Design the front half of a motorised toy block: it closes over the gear case and carries four by ten studs, 4.9 mm across and 4 high on an 8 mm grid, each of which may be pushed with 50 N. Heights run from the block's back face and x, y from the centre of its 31.8 x 79.8 mm outline: the back half ends at 11 mm, and its seven hooks, 2.5 mm wide and 18.3 mm high, stand 1.5 to 2.7 mm inside the outline at both long sides at y = -32, 0 and 32 and at the middle of the +y end, with barbs that catch outward at 16.2 mm. The gear case reaches 31.7 mm, its two 11.3 mm collars enter the long sides at y = -17.9, height 22.4, a loose gear pin at y = -28.4, height 23.1, ends at x = -14.2 and must be kept in, and a lead 1.4 mm wide and 2.8 high leaves the +y end at x = 2.6 from the seam up, out of an open slot at y = 33.5 whose top is at 15.8 mm; yearly need 20,000.

The back half's hooks need ledges, and ledges usually need slides. Here each ledge, 16 mm up, is the end of a groove 2.3 mm deep that runs out through the studded face between the studs. The mould's own blades form it, so this ABS part comes from a two-plate mould parted at the seam. A wall behind each groove has a window in which the hook can bend.

The front is 33 mm up with a roof 1.2 mm thick. That leaves 0.1 mm over the gear case, which backs the roof where it lies beneath; the studs beyond it need a test at 50 N. The studs are cored 2.4 mm wide to avoid sinks.

Slots 11.6 mm wide, open to the seam, let the cover drop over the 11.3 mm collars. The 1.4 mm side wall stands about 0.2 mm from the gear pin's end and keeps it in. At the end wall a 1.8 mm notch with a flared mouth takes the lead, and a blade from the roof stops 0.2 mm above the lead's slot and closes it.

The part in CadQuery (millimetres):

```python
"""Cover."""

import math
import cadquery as cq

DRAFT = 0.5
TAPER = math.tan(math.radians(DRAFT))
INSIDE_R = 0.3
PITCH = 8
STUD_D, STUD_H, STUD_R = 4.9, 4, 0.8
STUD_CORE_D = 2.4
BRICK_GAP = 0.2
WALL = 1.4
ROOF = 1.2
COLUMNS, ROWS = 4, 10
WIDTH, LENGTH = COLUMNS * PITCH - BRICK_GAP, ROWS * PITCH - BRICK_GAP
DEPTH, SEAM = 33, 11
SHELL_R, FACE_R = 0.5, 0.2
TRAY_R = 0.8
GROOVE_W, GROOVE_DEPTH, LEDGE = 3, 2.3, 16
GROOVE_YS = (-4 * PITCH, 0, 4 * PITCH)
GROOVE_WALL, WINDOW_H = 1.1, 3
HOOK_T = 1.1
SHAFT_SLOT_W = 11.6
LEAD_D, LEAD_OFFSET = 1.4, 2.6
NOTCH_W, NOTCH_H = 1.8, 3.2
NOTCH_FLARE = 0.4
PINCH_Y = 33.5
KEEPER_W = 6  # blade of the cover that closes the slot
LOCATOR_T = 1.2
AXIS_DEPTH, AXIS_HEIGHT = 22.4, 22
AXIS_Y = AXIS_HEIGHT - LENGTH / 2
SNAPS = [
    cq.Location(cq.Vector(side * WIDTH / 2, y, 0), cq.Vector(0, 0, 1), 90 - side * 90)
    for side in (1, -1)
    for y in GROOVE_YS
] + [cq.Location(cq.Vector(0, LENGTH / 2, 0), cq.Vector(0, 0, 1), 90)]


def level(z):
    return cq.Workplane("XY", origin=(0, 0, z))


def make_stud():
    return (
        level(0)
        .circle(STUD_D / 2)
        .extrude(STUD_H, taper=DRAFT)
        .faces(">Z")
        .edges()
        .fillet(STUD_R)
    )


def make_stud_core():
    """The hollow under a stud, from the stud's foot."""
    return level(-ROOF).circle(STUD_CORE_D / 2).extrude(STUD_H, taper=DRAFT)


def stud_grid(part, columns, rows, z):
    return (
        level(z)
        .rarray(PITCH, PITCH, columns, rows)
        .eachpoint(lambda loc: part.val().moved(loc), True)
    )


def make_groove():
    """The groove at a snap station, from the hook's ledge out through the studded face."""
    return (
        level(DEPTH)
        .rect(2 * GROOVE_DEPTH + 2 * (DEPTH - LEDGE) * TAPER, GROOVE_W + (DEPTH - LEDGE) * TAPER)
        .extrude(LEDGE - DEPTH, taper=DRAFT)
    )


def make_groove_backing():
    """The wall behind a groove, with a window in which the hook can bend."""
    wall = GROOVE_WALL + (DEPTH - LEDGE) * TAPER
    window = (
        level(LEDGE)
        .moveTo(-GROOVE_DEPTH - wall / 2, 0)
        .rect(2 * wall, GROOVE_W)
        .extrude(WINDOW_H, taper=DRAFT)
    )
    return (
        level(DEPTH - ROOF)
        .moveTo(-GROOVE_DEPTH - wall, 0)
        .rect(GROOVE_DEPTH + wall - WALL / 2, GROOVE_W + 2 * wall, centered=(False, True))
        .extrude(LEDGE - (DEPTH - ROOF), taper=DRAFT)
        .cut(window)
    )


def make_cover_blank():
    return (
        level(SEAM)
        .placeSketch(cq.Sketch().rect(WIDTH, LENGTH).vertices().fillet(SHELL_R))
        .extrude(DEPTH - SEAM, taper=DRAFT)
    )


blank, backing, groove, stud, core = make_cover_blank(), make_groove_backing(), make_groove(), make_stud(), make_stud_core()

cavity = (
    level(SEAM)
    .placeSketch(cq.Sketch().rect(WIDTH - 2 * WALL, LENGTH - 2 * WALL).vertices().fillet(TRAY_R))
    .extrude(DEPTH - ROOF - SEAM, taper=DRAFT)
    .faces(">Z")
    .edges()
    .fillet(INSIDE_R)
)
cover = blank.faces(">Z").edges().fillet(FACE_R).cut(cavity)
for snap in SNAPS:
    cover = cover.union(backing.val().moved(snap)).cut(groove.val().moved(snap))

# Slots that pass over the gear case's collars
mouth = SHAFT_SLOT_W / 2 + (AXIS_DEPTH - SEAM) * TAPER
arch_x = SHAFT_SLOT_W / 2 * math.cos(math.radians(DRAFT))
arch_y = SHAFT_SLOT_W / 2 * math.sin(math.radians(DRAFT))
shaft_slots = (
    cq.Workplane("YZ", origin=(0, AXIS_Y, AXIS_DEPTH))
    .moveTo(arch_x, arch_y)
    .threePointArc((0, SHAFT_SLOT_W / 2), (-arch_x, arch_y))
    .lineTo(-mouth, SEAM - AXIS_DEPTH)
    .lineTo(mouth, SEAM - AXIS_DEPTH)
    .close()
    .extrude(WIDTH, both=True)
)
cover = cover.cut(shaft_slots)

# Notch for the lead, with a flared mouth
notch_plane = cq.Workplane("XZ", origin=(LEAD_OFFSET, LENGTH / 2, SEAM))
notch = notch_plane.slot2D(2 * NOTCH_H, NOTCH_W, 90).extrude(WALL + HOOK_T)
flare_foot = NOTCH_W / 2 + NOTCH_FLARE
flare_top = flare_foot - LEAD_D / math.tan(math.radians(60))
flare = (
    notch_plane
    .polyline([(-flare_foot, 0), (flare_foot, 0), (flare_top, LEAD_D), (-flare_top, LEAD_D)])
    .close()
    .extrude(WALL + HOOK_T)
)
cover = cover.cut(notch).cut(flare)

# Blade that keeps the lead in its slot
blade = (
    level(DEPTH - ROOF)
    .moveTo(LEAD_OFFSET, PINCH_Y)
    .rect(KEEPER_W, LOCATOR_T)
    .extrude(LEDGE - (DEPTH - ROOF), taper=DRAFT)
)
cover = cover.union(blade)

# Studs of the front face
cover = cover.union(stud_grid(stud, COLUMNS, ROWS, DEPTH)).cut(stud_grid(core, COLUMNS, ROWS, DEPTH))

result = cover
```
